A toy quadcopter holds its height with an air pressure sensor on its circuit board. Gusts from the rotors disturb the reading, so the sensor needs a cover that slow pressure changes still pass through.

- The sensor is a chip under 3 mm square and 1 mm high, with its port on top.
- Its centre lies 3.2 mm from the board's front edge. Sockets stand 5.5 mm to the left and right of it.
- There is at least 8 mm of free height above the board, up to some wires.
- The cover must stay on in crashes and add next to no weight.
- 50,000 a year, for a cheap product.

The cover has to pass pressure but slow a gust, and open-cell foam does both. A hard cap would need a vent hole and a seal.

The pad is 5 mm square. That leaves at least 1 mm of border round the chip to stick to the board, and 0.7 mm to the board's edge. It is 3 mm thick, so it can squeeze down over the chip and still cover the port with about 2 mm of foam. The corners have a radius of 1 mm, so there is no sharp corner to start peeling.

It is a plain outline of constant thickness, so a steel-rule die blanks it from strip in one stroke.

CAD program (FreeCAD, mm):

```python
"""Barometer foam. Drawn as cut; it is squeezed over the barometer and stuck to the board round it."""

import FreeCAD as App
import Part
from FreeCAD import Vector

FOAM_W = 5
FOAM_H = 3
FOAM_CORNER = 1

foam = Part.makeBox(FOAM_W, FOAM_W, FOAM_H, Vector(-FOAM_W / 2, -FOAM_W / 2, 0))
upright = [e for e in foam.Edges if abs(e.CenterOfMass.z - FOAM_H / 2) < 1e-6]
foam = foam.makeFillet(FOAM_CORNER, upright)

result = foam
Part.show(result)
```
